Two clear screens enclose the live bars of a switch. On one side their upright flanges meet above the steel case of the drive. Hold both flanges there, and let no finger through.

Datum: the case's top at its rear end, in the plane of the flanges' inner faces.

- Flange screws: M6, 97 mm up, one 21 mm behind the datum and one 15 mm ahead. They are driven from outside, when the inside can no longer be reached.
- The seam between the flanges is open from 7.5 mm behind to 1 mm ahead.
- The front flange's lower edge runs 7.5 mm above the case.
- Two of the case's own M4 screws can be shared: 9 mm outside the flange plane, 35 and 184 mm ahead.
- The hoods lie 118 mm up. Live copper starts 49 mm inside the flange plane; keep 14 mm from it.
- Load: a test finger pushed with 10 N.
- Damp plant rooms; 200 a year.

One folded angle can hold the flanges and back their edges. It is laser cut and bent from 2.5 mm aluminium, which needs no coating in the damp.

The foot lies on the case and ends with it at the rear. Two 4.5 mm holes let the case's own M4 screws hold it, so the case needs no new holes.

The upright stands against the flanges' inner faces. It is 109 mm high at the screws, 9 mm under the hoods, and starts 35 mm behind the datum, so it backs the 8.5 mm seam. Two 8.7 mm holes take M6 clinch nuts, since nobody can hold a nut inside once the screens are on.

Further forward the upright only backs the flange's lower edge, so that a push does not widen the 7.5 mm gap over the case. Its edge therefore slopes down to 18 mm, which still laps the flange by 10.5 mm. The sheet reaches 2.5 mm inward and leaves 46 mm to the live copper.

The model, in FreeCAD:

```python
"""Screen stay. Stands on the drive's case, inside the screens' flanges, whose inner faces lie at x = 0. It holds both flanges and closes their seam.
The brief's datum lies at x = 0, y = -85, z = 0; x points inward, y ahead and z up."""

import math

import FreeCAD as App
import Part
from FreeCAD import Vector

SWITCH_X = 120
DECK_PITCH, MAINS_Y = 90, -40
PLATE_T = 4
BASE_Y = MAINS_Y - DECK_PITCH / 2
ANGLE_T = 2.5
SCREEN_T = 2
SCREEN_XS = (-270, 270)
STAY_YS, STAY_SCREW_YS, STAY_SCREW_Z, STAY_FOOT, STAY_RIM = (-120, 108), (-106, -70), 246, 20, 18
DRIVE_X = -250
DRIVE_XS, DRIVE_ZS = (-105, 102), (-105, 148)  # edges of the drive's plates, from its shaft
PILLAR = 16
PILLARS = [(x, z) for x in (DRIVE_XS[0] + 10, DRIVE_XS[1] - 10) for z in (DRIVE_ZS[0] + PILLAR / 2, DRIVE_ZS[1] - PILLAR / 2)]
ARM_Y = 146
ARM_T = 20
LOCK_Y = ARM_Y - ARM_T / 2
INDEX_Y = LOCK_Y + PLATE_T / 2
PILLAR_L = INDEX_Y - PLATE_T - BASE_Y
CASE_SCREW_INS = (35, PILLAR_L - 35)
DRIVE_CASE_T = 1
FLAP_TOP = DRIVE_ZS[1] + DRIVE_CASE_T
CLEAR = {3: 3.4, 4: 4.5, 5: 5.5, 6: 6.6, 8: 9, 10: 11, 12: 13.5}
CLINCH_HOLE = {4: 5.4, 6: 8.7}

STAY_X = SWITCH_X + SCREEN_XS[0] + SCREEN_T / 2

t, screw = ANGLE_T, STAY_SCREW_Z - FLAP_TOP
top = screw + 12
length = STAY_YS[1] - STAY_YS[0]


def at(x, z):
    """A point of the section, at the stay's low y end."""
    return Vector(x, STAY_YS[0], z)


def bend(r):
    """The middle of the bend's arc with the radius r."""
    return at(-t + r * math.sqrt(0.5), 2 * t - r * math.sqrt(0.5))


# Bent angle, with the inside radius t
section = Part.Wire([
    Part.LineSegment(at(-STAY_FOOT, 0), at(-t, 0)).toShape(),
    Part.Arc(at(-t, 0), bend(2 * t), at(t, 2 * t)).toShape(),
    Part.LineSegment(at(t, 2 * t), at(t, top)).toShape(),
    Part.LineSegment(at(t, top), at(0, top)).toShape(),
    Part.LineSegment(at(0, top), at(0, 2 * t)).toShape(),
    Part.Arc(at(0, 2 * t), bend(t), at(-t, t)).toShape(),
    Part.LineSegment(at(-t, t), at(-STAY_FOOT, t)).toShape(),
    Part.LineSegment(at(-STAY_FOOT, t), at(-STAY_FOOT, 0)).toShape(),
])
piece = Part.Face(section).extrude(Vector(0, length, 0))

# Sloped top edge
front = STAY_SCREW_YS[1] + 14
slope = Part.makePolygon([
    Vector(-STAY_FOOT, front, top),
    Vector(-STAY_FOOT, STAY_YS[1], STAY_RIM),
    Vector(-STAY_FOOT, STAY_YS[1], top),
    Vector(-STAY_FOOT, front, top),
])
cuts = [Part.Face(slope).extrude(Vector(2 * STAY_FOOT, 0, 0))]

# The foot ends with the case at the rear
cuts.append(Part.makeBox(2 * STAY_FOOT, BASE_Y - STAY_YS[0], 3 * t, Vector(-STAY_FOOT, STAY_YS[0], 0)))

# Clinch holes in the wall and screw holes in the foot
for y in STAY_SCREW_YS:
    cuts.append(Part.makeCylinder(CLINCH_HOLE[6] / 2, 3 * t, Vector(-t, y, screw), Vector(1, 0, 0)))
for y in CASE_SCREW_INS:
    cuts.append(Part.makeCylinder(CLEAR[4] / 2, 3 * t, Vector(DRIVE_X + PILLARS[3][0] - STAY_X, INDEX_Y - PLATE_T - y, -t)))

for tool in cuts:
    piece = piece.cut(tool)

result = piece.removeSplitter()
Part.show(result)
```
